Three warning lamps on a driverless truck throw a red line on the floor around it. Each needs a holder that lets the fitter set its downward angle and then keeps it.

1. Lamp: 62 mm wide, 210 g, with an M5 thread in each side on its tilting axis. Its back corner swings on a radius of 34 mm about that axis.
2. Angle: about 33° below level, set at installation.
3. Mounting face: flat steel with two M4 threads 32 mm apart and a cable hole midway between them. The M4 screw heads are 2.2 mm high. A bush for an 8 mm hole protects the cable.
4. Room on the face: 70 mm wide by 34 mm high at the front lamp. At the two side lamps the face is a raised pad 46 mm wide and 72 mm high; the foot may overhang its sides, up to 77 mm in all.
5. It must hold its angle while the truck drives over joints in the floor.

600 a year.

A U of 2 mm sheet does the whole job: the foot screws to the truck and the arms hold the lamp between them. It is laser-cut flat with all its holes and bent twice.

The arms are 62 apart inside, the lamp's own width, so tightening the two M5 screws pinches the lamp and friction holds its angle. No slot or notch is needed for a single setting.

The tilting axis is 44 above the foot's underside. With 2 of sheet and 2.2 of screw head, the lamp's back corner still swings 5.8 clear, which leaves space for the cable.

The strip is 26 wide, so the foot takes 66 × 26, which fits the front face. On the side pads it overhangs by 10 at each end, but both screws, 32 apart, clamp it within the pad's 46. The arms' ends are rounded at R9, since they stick out at the truck's edge. Mild steel with powder coat is stiff enough for 210 g.

CAD program (build123d, mm):

```python
"""Lamp bracket."""

import math
from functools import cache
from build123d import *

HOOD_T = 2
LAMP_W = 62
LAMP_ARM = 44
LAMP_SCREW = 16
LAMP_HOLE = 8
CLEAR = {3: 3.4, 4: 4.5, 5: 5.5, 6: 6.6, 8: 9, 10: 11, 12: 13.5, 16: 17.5}
CUT, KEEP = Mode.SUBTRACT, Mode.INTERSECT
MIDDLE = [(0, 0)]
STANDING = (Align.CENTER, Align.CENTER, Align.MIN)


def sin(a):
    return math.sin(math.radians(a))


def tan(a):
    return math.tan(math.radians(a))


def pm(v):
    return -v, v


def symmetric(half):
    """An outline from its half at positive u."""
    return half + [(-p[0], *p[1:]) for p in reversed(half)]


def outline(points):
    """A polygon; a third number rounds that corner."""
    corners, edges = [], []
    for before, (u, v, *radius), after in zip(points[-1:] + points[:-1], points, points[1:] + points[:1]):
        p = Vector(u, v)
        if radius:
            a, b = (Vector(before[:2]) - p).normalized(), (Vector(after[:2]) - p).normalized()
            half, r = a.get_angle(b) / 2, radius[0]
            corners.append((p + a * (r / tan(half)), p + (a + b).normalized() * (r / sin(half) - r), p + b * (r / tan(half))))
        else:
            corners.append((p,))
    for corner, following in zip(corners, corners[1:] + corners[:1]):
        if len(corner) == 3:
            edges.append(Edge.make_three_point_arc(*corner))
        if (following[0] - corner[-1]).length > 1e-6:
            edges.append(Edge.make_line(corner[-1], following[0]))
    with BuildSketch() as sketch:
        add(Face(Wire(edges)))
    return sketch.sketch


def folded(line, t, r):
    """The section of a bent sheet. The metal lies left of the line; r, or a corner's third number, is the inside radius."""
    points = [Vector(p[:2]) for p in line]
    ways = [(b - a).normalized() for a, b in zip(points, points[1:])]
    near, far = [], []
    for p, given, a, b in zip(points, line, ways[:1] + ways, ways + ways[-1:]):
        q = p + Vector(-a.Y - b.Y, a.X + b.X) * (t / (1 + a.dot(b)))
        turn, inner = a.cross(b).Z, given[2] if len(given) > 2 else r
        radii = [(), ()] if abs(turn) < 1e-9 else [(inner + t * (turn > 0),), (inner + t * (turn < 0),)]
        near.append((p.X, p.Y, *radii[0]))
        far.append((q.X, q.Y, *radii[1]))
    return outline(near + far[::-1])


def station(axis, span):
    """The plane at which a feature along that axis starts: x has (y, z), y has (x, z), z has (x, y)."""
    return {"x": Plane.YZ.offset(min(span)), "y": Plane.XZ.offset(-max(span)), "z": Plane.XY.offset(min(span))}[axis]


def prism(axis, sketch, span, mode=Mode.ADD):
    plane = station(axis, span)
    extrude(plane * sketch, amount=max(span) - min(span), dir=plane.z_dir, mode=mode)


def rounds(axis, d, spots, span, mode=Mode.ADD):
    with Locations(*[station(axis, span).location * Pos(*spot) for spot in spots]):
        Cylinder(d / 2, max(span) - min(span), align=STANDING, mode=mode)


def holes(axis, d, spots, span):
    rounds(axis, d, spots, span, CUT)


@cache
def make_lamp_bracket():
    half = LAMP_W / 2 + HOOD_T
    with BuildPart() as bracket:
        prism("y", folded(symmetric([(half, LAMP_ARM + 10), (half, 0)])[::-1], HOOD_T, HOOD_T), pm(13))
        prism("x", outline(symmetric([(13, -1), (13, LAMP_ARM + 10, 9)])), pm(half), KEEP)
        holes("z", CLEAR[4], [(u, 0) for u in pm(LAMP_SCREW)], (0, HOOD_T))
        holes("z", LAMP_HOLE, MIDDLE, (0, HOOD_T))
        holes("x", CLEAR[5], [(0, LAMP_ARM)], pm(half))
    return bracket.part


result = make_lamp_bracket()
```
